Two of these in each servo, 100,000 a year, support the upper ends of the fixed 2 mm gear pins (m6) in a cover of glass-filled nylon. The cover offers each a boss 6 mm across with a blind seat 1.5 mm deep, and the pin reaches 1.3 mm into it; at stall the more heavily loaded pin pushes sideways with about 110 N, and a steel gear turning on it may rub against the open end. When the cover is taken off to change a gear, the pins must slide out by hand, while the bushes stay in the cover.

Straight in the nylon, the pin would press with 110 / (2 x 1.3) = 42 MPa. A bush 3.8 mm across and 1.5 mm long lowers that to 110 / (3.8 x 1.5) = 19 MPa, and leaves 1.1 mm of boss round it.

Brass is a good partner for the steel gear that rubs on its end face, and it machines fast. The bush is turned, knurled and reamed from bar in one holding, so bore and outside stay concentric.

The knurl and a 0.04 mm press fit keep it in the cover. The bore is 2.01 mm, just over the pin, so the cover lifts off without pulling. A 0.2 mm chamfer outside leads the bush into its seat. Another at the mouth of the bore guides the pin when the cover goes back on.

CAD program (CadQuery, mm):

```python
"""Pin bush. Knurled outside; takes a gear pin's upper end and the gear's end thrust"""

import cadquery as cq

EDGE_BREAK = 0.1
BUSH_D = 3.8
BUSH_L = 1.5
BUSH_BORE = 2.01

bush = (
    cq.Workplane("XY")
    .circle(BUSH_D / 2)
    .extrude(BUSH_L)
    .faces(">Z")
    .edges()
    .chamfer(2 * EDGE_BREAK)
    .faces("<Z")
    .workplane(centerOption="CenterOfMass")
    .cskHole(BUSH_BORE, BUSH_BORE + 4 * EDGE_BREAK, 90)
)

result = bush
```
